Corner joint of a folding drone frame: it joins rail to end beam and carries one arm's hinge. 4,000 a year.

- Datum: hinge axis z, mid-hinge; x toward the frame's end.
- Arm: ears 50 mm over their faces, on 14 mm pins in flanged bushes (16 mm outside, 8 long, flange 0.95). Open, it points 49° from x, away from the frame, and stops on a plane 20 mm from the axis.
- Latch: a 6 mm cross pin at x = 34, 19 mm inboard, pulled with 0.9 kN.
- Rail: 22.2 x 50.8 x 2 mm box, outer face 32 mm inboard. It starts 26 mm from the axis and runs back, rising 18.5°. M5 holes at 38 and 60 mm, ±16 off its middle. At the rear, the battery guide's two M5 screws enter the threads at 60 mm from inboard.
- Beam: hollow 21.4 x 40.8 mm, centred at x = 33, starting 54 mm inboard. Vertical M5 bolts 63 and 95 mm inboard.
- An 11 mm loom passes from arm to rail or beam. At the rear, an 8 mm hose enters the arm beside it. The front arm's loom also runs through the rear joint, from beside the beam into the rail, and with it a 6 mm link that comes out again at the front joint.
- Load: 230 N along z, 585 mm out; at the front, where the joint lies upside down, along -z.
- Spray and washing.

Three members meet here at odd angles and wires must pass through the middle. A die casting in A380 gives that hollow shape at 4,000 a year; only the hinge faces and holes are machined, and it is painted, except on the plugs, which stay bare for the epoxy.

- Two plugs enter the extrusions, 44 mm into the rail and 49 mm into the beam. They leave 0.45 mm above and below for epoxy, which takes up both tolerances; draft widens this to 0.6 mm at the rail's inner wall and to nearly 1 mm at the beam plug's tip. The M5 screws go into thickened pads in the rail plug.
- A channel runs through both plugs to a window between the ears, so the loom runs through the middle of the hinge.
- The ears are about 7.4 mm thick at the pins, with a 52 mm gap milled for ears and flanges. The load makes 135 N m; over 59 mm between ear middles that is 2.3 kN each, or 20 MPa on a 14 x 8 mm bush. Ribs back the ears.
- Two posts end on the stop plane. The latch pin bridges them, so its pull closes on the same metal.

The part in FreeCAD (millimetres):

```python
"""Left fork."""

import FreeCAD as App
import Part
from FreeCAD import Vector
from math import cos, radians, sin, tan


def turned(x, y, angle):
    return x * cos(radians(angle)) - y * sin(radians(angle)), x * sin(radians(angle)) + y * cos(radians(angle))


FRAME_PITCH = 12
PIN_Y = 180
FOLD_LEAN = 6.5  # the fold axes lean forward, so that the folded arms stack
SKEW = FRAME_PITCH + FOLD_LEAN
ARM_ANGLE = 49
SIDES = (-1, 1)
RAIL_W, RAIL_H, BOX_WALL, RAIL_Y = 22.225, 50.8, 2, 148  # 7/8 x 2 inch box; RAIL_Y is its outer face
RAIL_SHORT = 26  # from the fold pin to the rail's end
RAIL_SCREWS = [(r, n) for r in (38, 60) for n in (-16, 16)]  # from the fold pin, and off the rail's middle
BEAM_W, BEAM_FLANGE, BEAM_X = 25.4, 5, 33  # a box with flanges thick enough to tap; BEAM_X is from the fold pin toward the frame's end
BOND_LINE = 0.45  # epoxy between a fork's spigots and the extrusions takes up the tolerances of both
BEAM_SPIGOT, RAIL_SPIGOT = RAIL_H / 2 - BEAM_FLANGE - BOND_LINE, RAIL_H / 2 - BOX_WALL - BOND_LINE
BEAM_BOLTS = (85, 117)
FORK_FACE = PIN_Y - RAIL_Y
FORK_PARTING, SPIGOT_SIDE = FORK_FACE + BOX_WALL, 0.7  # the rail's screws draw the spigot against its outer wall, and epoxy fills the play inboard
FORK_GAP = 26
FORK_EAR = 34
BUSH_D = 16
STOP_A = 20
LATCH_A, LATCH_B = 8, -38
CLEAR = {3: 3.4, 4: 4.5, 5: 5.5, 6: 6.6}  # clearance holes, ISO 273

UP = Vector(0, 0, 1)
DOWN = Vector(0, 0, -1)
PLAN = App.Placement()
SIDE = App.Placement(Vector(), App.Rotation(Vector(1, 0, 0), 90))  # x and z, extruded toward -y
END = App.Placement(Vector(), App.Rotation(Vector(1, 1, 1), 120))  # y and z, extruded toward +x


def outline(corners, r, z, inset=0):
    """A closed wire at height z, with its corners rounded to r, then moved inward by inset."""
    turn = sum(a[0] * b[1] - a[1] * b[0] for a, b in zip(corners, corners[1:] + corners[:1]))
    points = [Vector(x, y, z) for x, y in (corners if turn > 0 else corners[::-1])]
    arcs = []
    for before, at, after in zip(points[-1:] + points[:-1], points, points[1:] + points[:1]):
        # inward normals of the two sides that meet here
        a, b = UP.cross(at - before).normalize(), UP.cross(after - at).normalize()
        miter = (a + b) * (1 / (1 + a.dot(b)))
        if r:
            bend = r if a.cross(b).z > 0 else -r
            centre, reach = at + miter * bend, inset - bend
            middle = (a + b).normalize()
            arcs.append([centre + a * reach, centre + middle * reach, centre + b * reach])
        else:
            arcs.append([at + miter * inset])
    edges = []
    for arc, following in zip(arcs, arcs[1:] + arcs[:1]):
        if r:
            edges.append(Part.Arc(*arc).toShape())
        edges.append(Part.LineSegment(arc[-1], following[0]).toShape())
    return Part.Wire(edges)


def span(x0, x1, y0, y1):
    return [(x0, y0), (x1, y0), (x1, y1), (x0, y1)]


def pad(corners, r, z0, z1, draft=0, on=SIDE):
    """Extrudes an outline from z0 to z1 of a plane; with draft it narrows toward z1."""
    base = outline(corners, r, z0)
    if draft:
        top = outline(corners, r, z1, abs(z1 - z0) * tan(radians(draft)))
        solid = Part.makeLoft([base, top], True, True)
    else:
        solid = Part.Face(base).extrude(Vector(0, 0, z1 - z0))
    solid.Placement = on
    return solid


BEAM_HOLLOW = (BEAM_W - 2 * BOX_WALL, RAIL_H - 2 * BEAM_FLANGE)


def along_rail(r, n):
    """A fork's (x, z) at r from its pin along the rail, and n off the rail's middle."""
    return turned(-r, n, -SKEW)


def fork_channel(half, length, back):
    knee = half * tan(radians(SKEW / 2))
    return [(back, -half), (back, half), (knee, half), along_rail(length, half), along_rail(length, -half), (-knee, -half)]


EAR_RIBS = [(-13, 4), (13, 2), (22, -18)]  # place, and where each runs out


def fork_casting():
    """A bent channel that plugs into rail and beam and carries the wires, with two ears and two stop posts."""
    inner, spigot = FORK_FACE + RAIL_W, PIN_Y - BEAM_BOLTS[0] + 8
    rail_end = inner - BOX_WALL - SPIGOT_SIDE
    ear_plan = [(-16, -FORK_FACE - 1), (-15, 15), (10, 15), (29.5, -FORK_FACE - 1)]
    ear = pad(ear_plan, 0, -40, 40, on=PLAN)
    ear = ear.makeFillet(14, [e for e in ear.Edges if e.Length > 79 and e.CenterOfMass.y > 14])
    post_plan = [(16.5, -FORK_FACE - 1), turned(STOP_A, -22, ARM_ANGLE), turned(STOP_A, -42, ARM_ANGLE), (46, -FORK_FACE - 1)]
    post = pad(post_plan, 0, -40, 40, on=PLAN)
    cheek = [(46.5, -FORK_EAR), (46.5, FORK_EAR), (-16, FORK_EAR), (-31.5, -16), (-17, -FORK_EAR)]

    fork = None
    for corners, depth in ((fork_channel(26, RAIL_SHORT, 23), inner), (span(20, 46.4, -23, 23), inner), (cheek, FORK_PARTING + 4)):
        for solid in (pad(corners, 2, FORK_PARTING, depth, 0.6), pad(corners, 2, FORK_PARTING, FORK_FACE)):
            fork = fork.fuse(solid).removeSplitter() if fork else solid
    rail_spigot = [along_rail(r, n) for r, n in span(20, 70, -RAIL_SPIGOT, RAIL_SPIGOT)]
    fork = fork.fuse(pad(rail_spigot, 2, FORK_PARTING, rail_end, 0.6)).removeSplitter()
    half_w = BEAM_HOLLOW[0] / 2 - BOND_LINE
    beam_spigot = span(BEAM_X - half_w, BEAM_X + half_w, -BEAM_SPIGOT, BEAM_SPIGOT)
    fork = fork.fuse(pad(beam_spigot, 2, inner, spigot, 0.6)).removeSplitter()

    for channel in (fork_channel(RAIL_SPIGOT - 3, 80, 20), span(10, 40.4, 3.3 - BEAM_SPIGOT, BEAM_SPIGOT - 3.3)):
        fork = fork.cut(pad(channel, 2, spigot, FORK_PARTING + 3, 0.6))
    for r, n in RAIL_SCREWS:
        middle = n * 17 / 16
        boss = [along_rail(*p) for p in span(r - 5, r + 5, middle - 6, middle + 6)]
        fork = fork.fuse(pad(boss, 3, FORK_PARTING + 2, rail_end, 1.5)).removeSplitter()
    fork = fork.cut(pad(span(-15, 13, -13, 13), 8, FORK_PARTING + 3, FORK_FACE, 3))

    for s in SIDES:
        for blade, plan in ((span(-17, 31, s * (FORK_GAP - 1), s * FORK_EAR), ear), (span(15, 48, s * 3.7, s * 10.7), post)):
            fork = fork.fuse(pad(blade, 0, FORK_FACE, -15, 1).common(plan)).removeSplitter()
        for x, tip in EAR_RIBS:
            wedge = [(-FORK_PARTING, s * (FORK_EAR - 3)), (-FORK_PARTING, s * (FORK_EAR + 3)), (tip - 6, s * (FORK_EAR + 1.5)), (tip, s * (FORK_EAR - 3))]
            rib = pad(span(x - 1.7, x + 1.7, -40, 40), 0, FORK_PARTING, -15, 0.6)
            fork = fork.fuse(rib.common(pad(wedge, 0, -30, 30, on=END))).removeSplitter()
    return fork


# place, direction, diameter and depth
FORK_HOLES = ([(Vector(x, -FORK_PARTING, z), Vector(0, -1, 0), 5, 22) for x, z in (along_rail(*p) for p in RAIL_SCREWS)]
              + [(Vector(BEAM_X, y - PIN_Y, 24), DOWN, CLEAR[5], 49) for y in BEAM_BOLTS])
FORK_BORES = [(Vector(0, 0, FORK_EAR), DOWN, BUSH_D, 2 * FORK_EAR + 2), (Vector(*turned(LATCH_A, LATCH_B, ARM_ANGLE), 11), DOWN, 5.97, 24)]
FORK_FLOOR = FORK_FACE - 0.5


def make_right_fork():
    fork = fork_casting()
    for s in SIDES:
        fork = fork.cut(pad(span(-18, 32, s * 20, s * FORK_GAP), 0, FORK_FLOOR, -16))
    for at, along, d, depth in FORK_HOLES + FORK_BORES:
        fork = fork.cut(Part.makeCylinder(d / 2, depth, at, along))
    return fork.removeSplitter()


result = make_right_fork().mirror(Vector(0, 0, 0), Vector(0, 1, 0))
Part.show(result)
```
